This is the frame of a child-size robotic hand; everything in the hand is fixed to it. Datum: middle of the wrist axis, x to the thumb, y to the back, z to the fingers.

- Wrist: it straddles a neck 53 mm wide and 29 mm round. At +x a servo horn, 1.5 thick with a 14 mm arm 4.2 wide, drives it with up to 0.44 N m. At −x it turns on a 6 mm bush. It swings 35° and needs end stops just beyond.
- Fingers: four root pieces, 13.5 wide, with hinges at x ±8.25 and ±24.75, z 76 to 80. They reach 11 mm below their hinges.
- Thumb: a 14 mm bush at x 30, y 3, z 36, its axis outward and down at 45°, with a micro servo behind it, held by a clamp on two screws; its lead goes down beside the tendon tubes. Outside the bush the thumb's root, 16.6 wide, turns through 90° and stops on this part at 92°, with up to 0.18 N m.
- Five tendon tubes of 1.6 mm arrive near x −11 and fan out, with a side pull of about 86 N at stall.

A front cover closes it at y −8. 100 a year.

The part needs running faces, pockets and thin walls in one piece, so I sinter it in nylon, open to the front. Most walls are 1.4 mm.

Two ears reach down to the wrist. The drive ear has a slot that is open below, so the hand slides down over the horn, and 0.15 mm of play a side keeps the arm snug. The other ear is reamed to 6.1 mm for the bush. Between them a lug, 10 mm wide, runs in a slot of the neck and stops the swing at 37°.

A solid bar above the neck carries the wrist's torque across from the driven ear. The rib that gathers the five tubes stands on this bar, which so takes their 86 N.

Each finger's root piece drops into a pocket and seats on its floor and back, with a screw hole from behind. At the thumb's corner a 5 mm wall holds the swivel bush, and posts and ribs cradle its servo.

The model, in CadQuery:

```python
"""Palm. The middle of the wrist axis, the brief's datum, is at z = WRIST_Z, 155 above this program's origin; the axes run the same way."""

import cadquery as cq

WALL = 2
PLAY, HORN_PLAY = 0.2, 0.15  # a side: between printed pieces that are set into each other, and round a horn
PILOT_D, CLEAR_D, SEAT_D, BOSS_D = 1.7, 2.3, 4.4, 6
CASE_L = 22.8
CASE_W = 12.2
CASE_NOSE = 6.1
EARS_L = 32.3
EAR_T = 2.5
CASE_MID = CASE_NOSE - CASE_L / 2
WINDOW = (CASE_L + 0.5, CASE_W + 0.5)
HORN_HUB_D = 7.2
HORN_ARM_W = 4.2
HORN_T = 1.5
WRIST_HORN = 14
FINGER_W = 13.5
FINGER_PITCH = 16.5
PAD, BACK = 7, 6  # from the pin to the palm side and to the back
TENDON_D, TUNNEL_W, TENDON_Y = 0.5, 1.2, -4.8
TUNNEL_Y = TENDON_Y + (TUNNEL_W - TENDON_D) / 2  # the tendon lies on its tunnel's palm-side wall
FINGERS = {name: ((k - 1.5) * FINGER_PITCH, z) for k, (name, z) in enumerate([("little", 231), ("ring", 233), ("middle", 235), ("index", 233)])}
KNUCKLE_FACE, KNUCKLE_CORNER, KNUCKLE_RIM = 8.2, 3.5, 0.6
TANG_DEPTH, TANG_FRONT, KNUCKLE_SCREW, KNUCKLE_SEAT = 11, 2, (2.8, -8.3), 8.6
WRIST_Z = 155
BARREL_R = 14.5
LEAD_SLOT, TENDON_SLOT = (-22.5, -15, -20, 63), (-19, -4, -35, 50)  # x from, x to, angle back, angle front
STOP_X = (0, 10)
LUG_ANGLE = 8
UPPER_Y = 3
LOWER_Y = -2.5
CURL_SERVOS = {  # the servos in the forearm that pull the tendons; only their names and order count here
    "little": (-13.2, LOWER_Y, 38, 1, 1, -3.5), "ring": (13.2, LOWER_Y, 38, 1, -1, 3.5), "middle": (0, UPPER_Y, 92, 1, 1, 8.5),
    "index": (-17, UPPER_Y, 72, -1, -1, -19), "thumb": (17, UPPER_Y, 72, -1, 1, 19)}
LINER_D = 1.6
SOCKET_DEPTH = 4.5
GUIDE_T = 3
EYE_D = LINER_D + 0.3
EAR_IN, EAR_OUT, PIVOT_EAR_R, DRIVE_EAR_R, PIVOT_EAR_EDGE, DRIVE_EAR_EDGE = 27.4, 31.6, 12, 8, 1.2, 2.8
EAR_DOME_R, EAR_DOME_X, WRIST_SCREW_X = 11, 33.3, 32.3
EAR_ROOT = WRIST_Z + 10
HORN_X = EAR_IN + HORN_T - 0.1
BUSH_D = 6
EAR_BORE = BUSH_D + 0.1
PALM_BOTTOM, SPLIT_Y = 164.5, -8
PALM_BACK, PALM_BACK_R, PALM_WALL, ROOF_T, FLOOR_Z = 12.2, 6, 1.4, 1.3, 173.5
PALM_ROWS = [(158, -31.3, 31), (167, -31.8, 32.3), (176, -32.6, 34.8), (186, -33.3, 36.8), (196, -33.6, 37), (206, -33.4, 35.2), (218, -33.2, 33.6), (229, -33.1, 33.3), (240, -33.1, 33.3)]  # z, left, right
PALM_TOP = [(-40, 230.3), (-16.5, 234), (0, 236), (16.5, 236), (40, 233)]
COVER_SCREWS = [(-27.5, 186, -12.4), (31, 198.5, -13.4)]  # x, z, y of the head's seat
PALM_GUIDE_Z, PALM_GUIDE_Y, PALM_GUIDE_L, PALM_EYE_LEAN = 180.5, -4, 21, (-8, 3, 14, 22, 38)
PALM_TENDON_X = {name: -18.2 + 3.2 * k for k, name in enumerate(CURL_SERVOS)}
CLAMP_SCREWS = [(-6.2, 210.5), (28.8, 210.5)]
SWIVEL_AT = (30, 3, 191)
SWIVEL_TILT = 45
BLOCK_W = 16.6
BLOCK_GAP = 0.5
SWIVEL_BUSH_D = 14
SWIVEL_BUSH_L = 5
SWIVEL_SEAT = -19
SWIVEL_EYE = (8.2, -6, -6.2)
SWIVEL = cq.Location(SWIVEL_AT, (0, 1, 0), 180 - SWIVEL_TILT)
SWIVEL_SERVO = SWIVEL * cq.Location((0, 0, SWIVEL_SEAT), (0, 0, 1), 180)
PALM_EYES = {
    name: cq.Location((x, PALM_GUIDE_Y, PALM_GUIDE_Z), (1, 0, 0), 8) * cq.Location((0, 0, 0), (0, 1, 0), lean)
    for (name, x), lean in zip(PALM_TENDON_X.items(), PALM_EYE_LEAN)}
SERVO_FRONT = SWIVEL_AT[1] - CASE_W / 2


def eye(length, bore):
    """A way through a wall, flared at both ends; centred on the origin, along z."""
    mouth = bore / 2 + 0.7
    return (
        cq.Workplane("XZ")
        .moveTo(0, -length / 2)
        .lineTo(mouth, -length / 2)
        .threePointArc((bore / 2, 0), (mouth, length / 2))
        .lineTo(0, length / 2)
        .close()
        .revolve(360, (0, 0), (0, 1))
    )


def barrel_sector(x0, x1, back, front, inner, outer):
    """A sector about the wrist's axis; its angles count from upright toward the palm side."""
    return (
        cq.Workplane("XZ", origin=(0, 0, WRIST_Z))
        .moveTo((x0 + x1) / 2, (inner + outer) / 2)
        .rect(x1 - x0, outer - inner)
        .revolve(front - back, (0, 0), (1, 0))
        .rotate((0, 0, WRIST_Z), (1, 0, WRIST_Z), back)
    )


def knuckle_blank(play):
    """A finger's root piece; with play, its pocket in the palm, in which it seats on the floor and the back."""
    width = FINGER_W + 2 * play
    blank = (
        cq.Workplane("XY")
        .box(width, BACK + PAD + 20 * play, 14, centered=(True, False, False))
        .translate((0, -PAD - 20 * play, -KNUCKLE_FACE - play))
        .edges("|Y and <Z")
        .fillet(KNUCKLE_CORNER + play)
    )
    if not play:
        blank = blank.faces("<Y").edges().chamfer(0.6)
    tang = (
        cq.Workplane("XY")
        .box(width, TANG_FRONT + BACK + 2 * play, TANG_DEPTH, centered=(True, False, False))
        .translate((0, -TANG_FRONT - 2 * play, -TANG_DEPTH))
    )
    return blank.union(tang).faces("<Z").edges().chamfer(0.5)


def knuckle_rim():
    """The bevel round the mouth of a knuckle's pocket."""
    sections = [
        cq.Sketch()
        .rect(FINGER_W + 2 * grown, 20)
        .vertices()
        .fillet(KNUCKLE_CORNER + grown)
        .moved(cq.Location((0, 10 - KNUCKLE_FACE - grown, grown - PLAY - KNUCKLE_RIM - SPLIT_Y)))
        for grown in (PLAY - 0.1, PLAY + KNUCKLE_RIM + 0.1)
    ]
    return cq.Workplane("XZ").placeSketch(*sections).loft()


def palm_slab(inset):
    """The palm's sides and back; with an inset, the room inside."""
    front, back, r = SPLIT_Y - inset, PALM_BACK - inset, PALM_BACK_R - inset
    sections = []
    for z, left, right in PALM_ROWS:
        x0, x1 = left + inset, right - inset
        sections.append(
            cq.Workplane("XY", origin=(0, 0, z))
            .moveTo(x0, front)
            .lineTo(x1, front)
            .lineTo(x1, back - r)
            .tangentArcPoint((x1 - r, back), relative=False)
            .lineTo(x0 + r, back)
            .tangentArcPoint((x0, back - r), relative=False)
            .close()
            .val()
        )
    return cq.Workplane(obj=cq.Solid.makeLoft(sections))


def knuckle_arch():
    """All that lies under the arch of the knuckles."""
    sections = []
    for x, top in PALM_TOP:
        sections.append(
            cq.Workplane("YZ", origin=(x, 0, 0))
            .moveTo(PALM_BACK + 0.5, top - 23)
            .spline([(BACK + 1.6, top)], tangents=[(0, 1), (-1, 1)], includeCurrent=True)
            .lineTo(-2, top)
            .lineTo(SPLIT_Y - 1, top - 7.5)
            .lineTo(SPLIT_Y - 1, WRIST_Z)
            .lineTo(PALM_BACK + 0.5, WRIST_Z)
            .close()
            .val()
        )
    return cq.Workplane(obj=cq.Solid.makeLoft(sections))


def recess(grown, corner):
    """The thumb's recess, or the walls round it."""
    end, side = grown
    block = (
        cq.Workplane("XY")
        .box(40, 60, 40, centered=(False, True, False))
        .translate((BLOCK_W / 2 + BLOCK_GAP + side - 40, 0, -end))
        .edges(">X and <Z")
        .fillet(corner)
    )
    return cq.Workplane(obj=block.val().moved(SWIVEL))


def wrist_drum(radius):
    """The room of the neck, between the ears."""
    return cq.Workplane("YZ", origin=(-EAR_IN, 0, WRIST_Z)).circle(radius).extrude(2 * EAR_IN)


def palm_room():
    """The hollow of the palm, less what stands in it."""
    roof = [(x + side * FINGER_PITCH / 2 * (1.4 if abs(x + side) > 25 else 1), z - TANG_DEPTH - ROOF_T) for x, z in FINGERS.values() for side in (-1, 1)]
    outline = [
        (-40, FLOOR_Z), (-25, PALM_BOTTOM + 5), (-EAR_IN + 2, PALM_BOTTOM + 2), (EAR_IN - 2, PALM_BOTTOM + 2), (EAR_IN - 2, FLOOR_Z),
        (40, FLOOR_Z), (40, roof[-1][1]), *reversed(roof), (-40, roof[0][1])]
    room = (
        cq.Workplane("XZ", origin=(0, 20, 0))
        .polyline(outline)
        .close()
        .extrude(40)
        .intersect(palm_slab(PALM_WALL))
        .cut(wrist_drum(BARREL_R + 0.5 + PALM_WALL))
    )
    # a solid bar behind the tendons leads the wrist's torque across the palm
    room = room.cut(cq.Workplane("XY", origin=(0, 0, FLOOR_Z - 10)).box(80, PALM_BACK, 10, centered=(True, False, False)))
    room = room.cut(recess((SWIVEL_BUSH_L, PALM_WALL), 1))
    # bosses of the clamp
    room = room.cut(cq.Workplane("XZ", origin=(0, SERVO_FRONT, 0)).pushPoints(CLAMP_SCREWS).circle(BOSS_D / 2 - 0.4).extrude(-20))

    # cradle: a post at each ear, ribs under the case
    cradle = cq.Plane(SWIVEL_SERVO * cq.Location((CASE_MID, 0, EAR_T / 2)))
    posts = cq.Workplane(cradle).pushPoints([(-EARS_L / 2 + 1.6, -2), (EARS_L / 2 - 1.6, -2)]).box(6.4, CASE_W + 4, 7)
    ribs = cq.Workplane(cradle).pushPoints([(0, -CASE_W / 2 - 1.5, 3), (0, -CASE_W / 2 - 1.5, -12)]).box(CASE_L, 3, 2)
    ears = cq.Workplane(cradle).box(EARS_L + 2 * PLAY, CASE_W, EAR_T + 2 * PLAY)
    case = cq.Workplane(cradle).pushPoints([(0, 0, -3)]).box(WINDOW[0], CASE_W, 15)
    room = room.cut(posts).cut(ribs).union(ears).union(case)

    # the rib that gathers the tendons
    middle = PALM_TENDON_X["middle"]
    room = room.cut(cq.Workplane("XY", origin=(middle, SPLIT_Y + 0.8, PALM_GUIDE_Z)).box(PALM_GUIDE_L, 20, GUIDE_T, centered=(True, False, True)))
    # behind the tendons the rib stands on the bar, which takes their side pull
    return room.cut(
        cq.Workplane("XY", origin=(middle, 0, FLOOR_Z)).box(PALM_GUIDE_L, PALM_BACK, PALM_GUIDE_Z - FLOOR_Z, centered=(True, False, False))
    )


part = (
    palm_slab(0)
    .intersect(knuckle_arch())
    .cut(cq.Workplane("XY", origin=(0, 0, PALM_BOTTOM - 20)).box(100, 60, 20, centered=(True, True, False)))
)

for x, radius, edge, hand in ((-EAR_IN, PIVOT_EAR_R, PIVOT_EAR_EDGE, -1), (EAR_IN, DRIVE_EAR_R, DRIVE_EAR_EDGE, 1)):
    ear = (
        cq.Workplane("YZ", origin=(x, 0, 0))
        .moveTo(-radius, WRIST_Z)
        .threePointArc((0, WRIST_Z - radius), (radius, WRIST_Z))
        .spline([(7.5, EAR_ROOT)], tangents=[(0, 1), (7.5 - radius, 7)], includeCurrent=True)
        .lineTo(-7.5, EAR_ROOT)
        .spline([(-radius, WRIST_Z)], tangents=[(7.5 - radius, -7), (0, -1)], includeCurrent=True)
        .close()
        .extrude(hand * (EAR_OUT - EAR_IN))
        .faces("<X" if hand < 0 else ">X")
        .edges("not %LINE")
        .fillet(edge)
    )
    part = part.union(ear)

# the drive ear swells to a dome
part = part.union(cq.Workplane("YZ", origin=(EAR_DOME_X - EAR_DOME_R, 0, WRIST_Z)).sphere(EAR_DOME_R, angle1=48))
part = part.cut(wrist_drum(BARREL_R + 0.5))
part = part.union(barrel_sector(*STOP_X, -LUG_ANGLE, LUG_ANGLE, BARREL_R - WALL + PLAY, BARREL_R + 1))
part = part.cut(palm_room())

for (x, z, _), depth in zip(COVER_SCREWS, (19, 5.5)):  # bosses, each with a pilot for the cover
    boss = cq.Workplane("XZ", origin=(x, SPLIT_Y, z)).circle(BOSS_D / 2 - 0.2).extrude(-depth)
    tip = cq.Solid.makeCone(SEAT_D / 2, SEAT_D / 2 - 0.2, 1.2, cq.Vector(x, SPLIT_Y, z), cq.Vector(0, -1, 0))
    pilot = cq.Workplane("XZ", origin=(x, SPLIT_Y - 1.2, z)).circle(PILOT_D / 2).extrude(-7.4 if depth > 6 else -6.3)
    part = part.union(boss).union(tip).cut(pilot)

part = part.cut(recess((0, 0), 0.5))
part = part.cut(cq.Workplane(cq.Plane(SWIVEL)).circle(SWIVEL_BUSH_D / 2 + 0.15).extrude(-SWIVEL_BUSH_L - 0.1))

# socket of the thumb's liner, which leads its tendon level onto the horn's hub
socket = cq.Plane(SWIVEL * cq.Location(SWIVEL_EYE, (0, 1, 0), 90))
part = (
    part.union(cq.Workplane(socket).workplane(offset=-1).rect(3.6, 5).extrude(SOCKET_DEPTH + 1))
    .cut(cq.Workplane(socket).circle(EYE_D / 2).extrude(SOCKET_DEPTH))
    .cut(cq.Workplane(socket).circle(TUNNEL_W / 2).extrude(-1))
)

pocket, rim = knuckle_blank(PLAY), knuckle_rim()
for x, z in FINGERS.values():
    part = part.cut(pocket.translate((x, 0, z))).cut(rim.translate((x, 0, z)))
    # socket of the liner
    part = part.cut(cq.Workplane("XY", origin=(x, TUNNEL_Y, z - 5)).circle(EYE_D / 2).extrude(-10))
    part = part.cut(cq.Solid.makeCone(EYE_D / 2 + 0.7, EYE_D / 2, 1.5, cq.Vector(x, TUNNEL_Y, z - TANG_DEPTH - ROOF_T)))
    screw = (
        cq.Workplane("XZ", origin=(x + KNUCKLE_SCREW[0], KNUCKLE_SEAT, z + KNUCKLE_SCREW[1]))
        .circle(SEAT_D / 2)
        .extrude(-6)
        .moveTo(0, 0)
        .circle(CLEAR_D / 2)
        .extrude(4)
    )
    part = part.cut(screw)

palm_eye = eye(GUIDE_T + 3, EYE_D).val()
for place in PALM_EYES.values():
    part = part.cut(cq.Workplane(obj=palm_eye.moved(place)))

# way for the tendons and the lead
part = part.cut(
    cq.Workplane("XY")
    .box(TENDON_SLOT[1] - LEAD_SLOT[0] + 1.5, 14, 8, centered=(False, False, True))
    .edges("|Z")
    .fillet(2.5)
    .translate((LEAD_SLOT[0] - 0.5, -14.5, WRIST_Z + BARREL_R))
)
part = part.cut(cq.Workplane("XZ", origin=(0, SERVO_FRONT, 0)).pushPoints(CLAMP_SCREWS).circle(PILOT_D / 2).extrude(-7.5))

# the horn slides into this slot from below
slot_t = HORN_X - EAR_IN + 0.2
part = part.cut(
    cq.Workplane("YZ", origin=(EAR_IN - 0.2, 0, WRIST_Z))
    .circle(HORN_HUB_D / 2 + HORN_PLAY)
    .extrude(slot_t)
    .moveTo(0, -6)
    .rect(HORN_HUB_D + 2 * HORN_PLAY, 12)
    .extrude(slot_t)
    .moveTo(0, (WRIST_HORN + 0.3) / 2)
    .rect(HORN_ARM_W + 2 * HORN_PLAY, WRIST_HORN + 0.3)
    .extrude(slot_t)
)
part = part.cut(
    cq.Workplane("YZ", origin=(WRIST_SCREW_X, 0, WRIST_Z))
    .circle(SEAT_D / 2)
    .extrude(6)
    .moveTo(0, 0)
    .circle(CLEAR_D / 2)
    .extrude(-5)
)
# the pivot screw's head passes too: this ear floats along its bush
part = part.cut(cq.Workplane("YZ", origin=(-EAR_OUT, 0, WRIST_Z)).circle(EAR_BORE / 2).extrude(6))

result = part
```
